- Takes a toggle spring past its dead centre when a trip lever presses on it.
- Datum: axis of a 2.4 mm case post, mid-plane; 4.3 mm of room to each side.
- Trip lever: its nose presses down 10 mm forward and 8.3 mm up, anywhere from 0 to 3.1 mm right of the mid-plane.
- Rocker: pivot 35.7 mm forward, 5.0 mm down; spring hook 48.5 mm forward, 3.8 mm down. From 21 mm forward, its rails leave 3.8 mm between them.
- Spring: 0.45 mm wire, 19.3 mm inside its hooks, 7.5 N. Its line must pass above the rocker's pivot at rest and below it after a trip.
- Case: roof 2.5 mm up, reaching 19.4 mm forward, open from 5.7 to 13.2 mm; 5.8 mm boss 12.7 mm forward, 8.35 mm down.
- 50,000 a year.

The spring's length puts the eye 29.3 mm forward and 4.2 mm down. Its line then passes 0.9 mm above the rocker's pivot. Lowering the eye by 1.4 mm, about 2.7°, brings it to dead centre; the boss stops the arm at 7.5°, well beyond.

At rest the spring holds a bump on the arm against the roof. It pulls 4.8 mm from the post's axis, so the finger needs 7.5 × 4.8 / 10 = 3.6 N.

The arm is 1.6 mm thick, to swing between the rails, and 3.6 mm deep at the hub: 36 N mm gives about 10 MPa. Glass-filled PA6 keeps it stiff, and moulding forms arm, hub and finger at once.

The hub is 8.2 mm long with 0.2 mm play, against tipping under the off-centre push. The finger is 7.8 mm wide, so the nose stays on it wherever it lands. A notch in the eye locates the spring's hook.

The part in CadQuery (millimetres):

```python
"""Actuator. The trip lever presses its finger; the notch of its eye takes the toggle spring past the dead centre.
Once the rocker has swung right over, the spring holds the arm off the roof, with its line below the rocker's pivot, and so latches the rocker"""

from math import atan2, cos, degrees, hypot, radians, sin
import cadquery as cq

DRAFT = 0.55
PLAY = 0.2
POST_D = 2.4
EYE = (-29.3, -4.2)
FINGER = (-10, 7.3)


def step(start, length, angle):
    return start[0] + length * cos(radians(angle)), start[1] + length * sin(radians(angle))


def slot(a, b, width):
    dy, dz = b[0] - a[0], b[1] - a[1]
    return (
        cq.Workplane("YZ")
        .center((a[0] + b[0]) / 2, (a[1] + b[1]) / 2)
        .slot2D(hypot(dy, dz) + width, width, degrees(atan2(dz, dy)))
    )


def wedge(at, heading, spread, length, radius):
    return (
        cq.Workplane("YZ")
        .polyline([at, step(at, length, heading - spread), step(at, length, heading + spread)])
        .close()
        .offset2D(radius)
    )


y, z = EYE
actuator = (
    cq.Workplane("YZ")
    .polyline([(0, 1.8), (-15, 0.5), (-16, 2.45), (-18, 2.45), (y, z + 1.3), (y, z - 1.3), (y + 1.5, z - 1.5), (0, -1.8)])
    .close()
    .extrude(0.8, both=True)
)
actuator = actuator.union(cq.Workplane("YZ").center(y, z).circle(2.6 / 2).extrude(0.8, both=True))

actuator = actuator.union(cq.Workplane("YZ").circle(4.6 / 2).extrude(4.1, both=True, taper=DRAFT))
for end in (FINGER, (0, 0)):
    actuator = actuator.union(slot((FINGER[0], -0.5), end, 2).extrude(3.9, both=True, taper=DRAFT))

actuator = actuator.cut(
    cq.Workplane("YZ").workplane(offset=-4.1).circle((POST_D + PLAY) / 2).extrude(8.2, taper=DRAFT)
)
actuator = actuator.cut(wedge(EYE, 10, 25, 0.9, 0.25).extrude(1, both=True))

result = actuator
```
